Dust and evaporation must be kept from a liquid sample by a cover that one hand puts on and takes off a small quartz cell, 12.5 mm square outside, which weighs only 0.059 N when empty and must not be lifted along. From the centre of the cell's rim as datum, the mouth is 10 mm square with seams in its corners, liquid reaches to 13 mm below, a frosted mark on one wall begins 2.5 mm below and must stay readable, and there is 10 mm of free height above. The cover meets solvents, dilute acid and temperatures from -20 to 121 °C, need not seal, and is made 20,000 times a year.

A cover that grips could pick up the empty cell, so this one rests by weight alone: 0.65 cm³ of PTFE weighs 1.4 g, or 0.014 N.

PTFE withstands the solvents and the steam. It cannot be injection moulded, so the lid is milled from sheet in two set-ups, and the outlines of flange and boss have outside corners only.

The flange is 12.5 mm square, to match the cell, and 3 mm thick for the fingers. Below it a 9.7 mm boss centres the lid with 0.3 mm of play. Heated to 121 °C it grows by about 0.14 mm and is still free.

The boss is 2 mm long, so it ends 0.5 mm above the mark and well clear of the liquid. Its corners have a 1 mm radius to miss the seams. A 0.5 mm chamfer on its end lets it find the mouth when it starts up to 0.65 mm off centre.

The model, in OpenSCAD:

```openscad
// Lid. The flange's seat on z = 0; the boss below it centres the lid in the mouth.

$fn = 96;

PATH = 10.0;            // both light paths of the standard cuvette
WIDTH = 12.5;           // fits the standard cuvette holder, 12.65 to 13
EDGE = 0.25;            // chamfer on the outer edges
FLANGE_T = 3.0;
FLANGE_R = 0.5;
BOSS_H = 2.0;
BOSS_R = 1.0;           // clears the seams in the mouth's corners
LEAD_IN = 0.5;          // on the boss's end
LID_PLAY = 0.3;         // across the boss in the mouth; the PTFE grows by 0.14 at 121 C
BOSS_W = PATH - LID_PLAY;
eps = 0.01;

// Square block on z = 0 with rounded corners and a chamfer around its top
module rounded_block(width, height, radius, bevel) {
    c = width / 2 - radius;
    hull()
        for (x = [-c, c], y = [-c, c])
            translate([x, y, 0]) {
                cylinder(h = height - bevel, r = radius);
                translate([0, 0, height - bevel])
                    cylinder(h = bevel, r1 = radius, r2 = radius - bevel);
            }
}

module lid() {
    union() {
        rounded_block(WIDTH, FLANGE_T, FLANGE_R, EDGE);

        // boss, sunk into the flange by eps
        mirror([0, 0, 1])
            translate([0, 0, -eps])
                rounded_block(BOSS_W, BOSS_H + eps, BOSS_R, LEAD_IN);
    }
}

lid();
```
